A drink serving robot arm stands in a round plinth that must be put round it after the arm is bolted down, and two of these pieces form the plinth's upper surface. About the arm's upright axis, each is welded along its outer edge to a rolled wall of 560 mm outside diameter and 2 mm thickness, and its inner edge lies loose on a foam-covered ledge of 184 mm diameter, round a fixed ring of 166. A cleaner may lean on it with 200 N beside the joint between the two, it is wiped down wet, and 120 are needed a year.

The plinth has to close round an arm that is already in place, so its top is two half rings that meet with a 1.5 mm gap. Each is laser cut from 5052-H32 sheet, which welds well and is painted with the wall.

The hole is 173 across. It clears the fixed ring by 3.5 mm all round and overlaps the ledge by 5.5 mm.

The thickness comes from the leaning hand. Between ledge and wall the sheet spans about 190 mm. If a strip 100 mm wide carries 200 N at mid-span, 3 mm gives 200 × 190 / 4 / 150 = 63 MPa and bends by about 2 mm. At 2 mm thickness the same strip would bend more than three times as far. The upper edges are broken by 0.5 for the cleaner's hands and so that the paint holds.

The part in CadQuery (millimetres):

```python
"""Pedestal top."""

import cadquery as cq

LEAD_IN = 0.5
PEDESTAL_D = 560
PEDESTAL_HOLE = 173
PEDESTAL_TOP_T = 3
PEDESTAL_GAP = 1.5


def pedestal_top_blank():
    half = (
        cq.Workplane("XY", origin=(0, PEDESTAL_GAP / 2, 0))
        .box(600, 300 - PEDESTAL_GAP / 2, PEDESTAL_TOP_T, centered=(True, False, False))
    )
    return (
        cq.Workplane("XY")
        .circle(PEDESTAL_D / 2)
        .circle(PEDESTAL_HOLE / 2)
        .extrude(PEDESTAL_TOP_T)
        .intersect(half)
    )


result = pedestal_top_blank().faces(">Z").edges().chamfer(LEAD_IN)
```
